Please design the trigger of a hand caulking gun. Four fingers pull it, and it drives a pin that pushes the gun's feed plate.

Datum: the pivot's centre, x toward the finger end, z toward the fingers. The drive pin's centre is at x = -17.5, z = 2.9 mm. Both pins are shoulder rivets 5.8 mm in diameter. Each shoulder is 12 mm long from the head, which sits outside one side of the trigger, to the inner face of the other side. A 4 mm tail passes through that side and is closed over it.

Between the two sides run the handle's pivot pad, 9.6 mm wide, and the feed plate's tongue, 9 mm wide. The trigger swings 48.8 degrees. The worst load is about 550 N on the drive pin, balanced by the fingers some 100 mm from the pivot. It is used outdoors with bare or gloved hands. We need 200,000 a year.

Two sides joined by a finger surface make a channel, so I press it from 1.5 mm S355 and powder coat it. At the fingers it is 16.5 mm wide, with 4.5 mm radii along the edges. Between 9 and 14 mm from the pivot the sides step in to 13.5 mm outside. That leaves 10.5 mm inside: 0.45 mm a side on the pad and 0.75 mm on the tongue, and it suits the 12 mm rivet shoulder.

The pin load makes at most 550 N × 17.7 mm = 9.7 Nm at the pivot. Two ears 18 mm high carry it at about 60 MPa; the step will see more and should be tested.

One ear has 6.1 mm holes for the rivet shoulders, the other 4.3 mm holes for the tails. They are pierced after forming, so that the press can't shift them. The trigger reaches 140 mm past the pivot, with a hollow for the fingers and a curled tip that keeps them from sliding off.

CAD program (CadQuery, mm):

```python
"""Trigger."""

import cadquery as cq

PIVOT = (37, -33.5)
PIN = (43.5, -17)
RIVET_HOLE = 6.1
TENON_HOLE = 4.3
TRIGGER_LEAN, JOGGLE, JOGGLE_R = 31, (9, 14), 5
TRIGGER_T, TRIGGER_W, EARS_W, TRIGGER_R = 1.5, 16.5, 13.5, 4.5
TRIGGER_BACK = [(-35, 16, 0), (-3, 16, 12), (6, 13, 12), (19, 13.5, 12), (28, 8, 15), (45, 12, 40), (87, 10.8, 200), (112, 8, 100), (131.5, 9.3, 20), (150, 18.5, 0)]
TRIGGER_SIDE = [(-23.3, 11, 8.5), (-23.3, -7, 8.5), (10, -7, 100), (126, 0.7, 20), (135.5, 7.3, 10), (140, 12, 0), (138, 16, 0), (13.5, 16, 0), (8, 11, 8)]
TRIGGER_PLACE = cq.Plane(
    cq.Location((PIVOT[0], 0, PIVOT[1]))
    * cq.Location((0, 0, 0), (0, 1, 0), TRIGGER_LEAN - 90)
    * cq.Location((0, 0, 0), (0, 0, 1), 180)
)
TRIGGER_HOLES = [TRIGGER_PLACE.toLocalCoords(cq.Vector(x, 0, z)) for x, z in (PIVOT, PIN)]


def outline(corners, grow=0):
    """A wire from corners (x, y, radius), grown all round by grow."""
    wire = cq.Wire.makePolygon([cq.Vector(x, y, 0) for x, y, _ in corners], close=True)
    for x, y, radius in corners:
        if radius:
            corner = min(wire.Vertices(), key=lambda v: (v.X - x) ** 2 + (v.Y - y) ** 2)
            wire = wire.fillet2D(radius, [corner])
    if grow:
        wire = wire.offset2D(grow, "intersection")[0]
    return wire


def slab(wire, plane, reach):
    """The outline on a plane, extruded by reach to both sides of it."""
    base = cq.Workplane(plane).workplane(offset=-reach)
    return base.add(wire.moved(base.plane.location)).toPending().extrude(2 * reach)


def both_sides(corners):
    return [*corners, *[(-x, y, radius) for x, y, radius in reversed(corners)]]


def trigger_form(skin):
    """The room inside the trigger's channel, grown by skin."""
    inset, start, end = skin - TRIGGER_T, TRIGGER_BACK[0][0], TRIGGER_BACK[-1][0]
    plan = [(EARS_W / 2, start, 0), (EARS_W / 2, JOGGLE[0], JOGGLE_R), (TRIGGER_W / 2, JOGGLE[1], JOGGLE_R), (TRIGGER_W / 2, end, 0)]
    back = outline([*TRIGGER_BACK, (end, -15, 0), (start, -15, 0)], inset)
    return (
        slab(back, "XZ", TRIGGER_W)
        .intersect(slab(outline(both_sides(plan), inset), "YX", 2 * TRIGGER_W))
        .edges()
        .filter(lambda e: min(v.Z for v in e.Vertices()) > 0 and abs(e.Center().y) > 1)
        .fillet(TRIGGER_R + inset)
    )


trigger = (
    trigger_form(TRIGGER_T)
    .cut(trigger_form(0))
    .intersect(slab(outline(TRIGGER_SIDE), "XZ", TRIGGER_W))
)
for hole, way in ((RIVET_HOLE, 1), (TENON_HOLE, -1)):
    trigger = trigger.cut(
        cq.Workplane("XZ")
        .pushPoints([(at.x, at.z) for at in TRIGGER_HOLES])
        .circle(hole / 2)
        .extrude(-way * TRIGGER_W)
    )

result = trigger
```
